A walking operator holds this grip to steer a pallet truck, with a thumb paddle beside it. It closes the loop between a hand guard and a fixed 12 mm steel axle. Measure from the axle's line at the truck's centre: x rearwards, y outwards, z up. The axle ends at y 89.5, and the paddle's outer face turns at y 74 and must not rub. The hand guard, 31 mm across, ends at (21, 200, -93) in a spigot 25.7 mm across and 22 long, which points towards (-20, 178, -42), where the loop turns in to the axle. A hand may pull with 150 N anywhere along it. It is used indoors with bare or gloved hands, and 150 are made a year.

The shape is a bent tube with a different joint at each end. Printing it in PA12 powder gives both joints and the bend in one piece, without a tool.

It is 31 mm across, flush with the hand guard, and turns the corner on a 28 mm radius. The wall is 2.5 mm. Its 26 mm bore slips over the spigot with 0.15 mm a side for glue. Taken as a beam on a span of about 200 mm, the 150 N pull gives 7.5 N m, or about 5 MPa. That holds for a pull across the axle. Along it the grip is free to slide, so an outward pull hangs on the glued spigot alone: at the axle's end the lever is 95 mm, which gives 14 N m, or about 10 MPa. PA12 breaks at about 45 MPa. The loop also bends outwards then, so pull the first one with 150 N and see that the grip stays on the axle.

Near the axle the tube becomes solid. A 12.2 mm hole, 15 mm deep, takes 14.5 mm of the axle. The end is cut square to the axle at y 75, so the paddle turns 1 mm clear. A 6 mm hole links the two bores.

CAD program (CadQuery, mm):

```python
"""Near grip. Its origin is the loop's corner, the brief's (-20, 178, -42); x runs towards the hand guard, and the leg to the axle lies in the xy plane.
GRIP_PATH and THROTTLE_AT are measured from the tiller's hinge, and this grip is on the side where the truck's y is negative."""

import math
import cadquery as cq

AFT = (1, 0, 0)
HEAD_HALF = 50
HEAD_T = 2.5
GRIP_D = 31
THROTTLE_AT = (-86, 430)
GRIP_PATH, GRIP_BEND, GRIP_SEAM = [(-15, 40, 267), (-47, 210, 315), (-106, 178, 388), (-83, 58, 436)], 28, 30

GRIP_AXLE_D = 12
THROTTLE_Y = (HEAD_HALF + 2, 74)
GRIP_AXLE_HALF = THROTTLE_Y[1] + 15.5
THROTTLE_GAP, GRIP_AXLE_PLAY = 1, 0.5  # from a paddle to its grip, and from the axle's end to the floor of the grip's hole


def loop_point(s, k):
    x, y, z = GRIP_PATH[k]
    return cq.Vector(x, s * y, z)


def elbow(s, k):
    """The lower (1) or upper (2) corner of a loop: x runs along the outer leg, and the leg to the head lies in the xy plane."""
    outer, inner = [loop_point(s, n) - loop_point(s, k) for n in (3 - k, 3 * k - 3)]
    return cq.Plane(loop_point(s, k), outer, outer.cross(inner))


def elbow_tube(k, d, outer, short):
    """Round a corner, from a place on its outer leg to a length short of the head."""
    end = elbow(1, k).toLocalCoords(loop_point(1, 3 * k - 3))
    angle = math.atan2(end.y, end.x)
    bend = GRIP_BEND / math.tan(angle / 2)  # from the corner to either end of the bend
    length = end.Length - short
    path = (
        cq.Workplane("XY")
        .moveTo(outer, 0)
        .lineTo(bend, 0)
        .tangentArcPoint((bend * math.cos(angle), bend * math.sin(angle)), relative=False)
        .lineTo(length * math.cos(angle), length * math.sin(angle))
    )
    return cq.Workplane("YZ", origin=(outer, 0, 0)).circle(d / 2).sweep(path)


GUARD_BORE = GRIP_D - 2 * HEAD_T
s = -1

seam = math.dist(*GRIP_PATH[1:3]) - GRIP_SEAM
throttle = cq.Plane((THROTTLE_AT[0], s * (THROTTLE_Y[1] + THROTTLE_GAP), THROTTLE_AT[1]), AFT, (0, -s, 0))
end = cq.Plane(cq.Location(elbow(s, 2)).inverse * cq.Location(throttle))
axle_depth = GRIP_AXLE_HALF + GRIP_AXLE_PLAY - THROTTLE_Y[1] - THROTTLE_GAP

result = (
    elbow_tube(2, GRIP_D, seam, 0)
    .faces(">X")
    .edges()
    .chamfer(0.8)
    .cut(elbow_tube(2, GUARD_BORE, seam + 1, 42))
    .cut(elbow_tube(2, 6, seam, 28))
    .cut(cq.Workplane(end).circle(GRIP_D).extrude(30))
    .cut(cq.Workplane(end).circle((GRIP_AXLE_D + 0.2) / 2).extrude(-axle_depth))
)
```
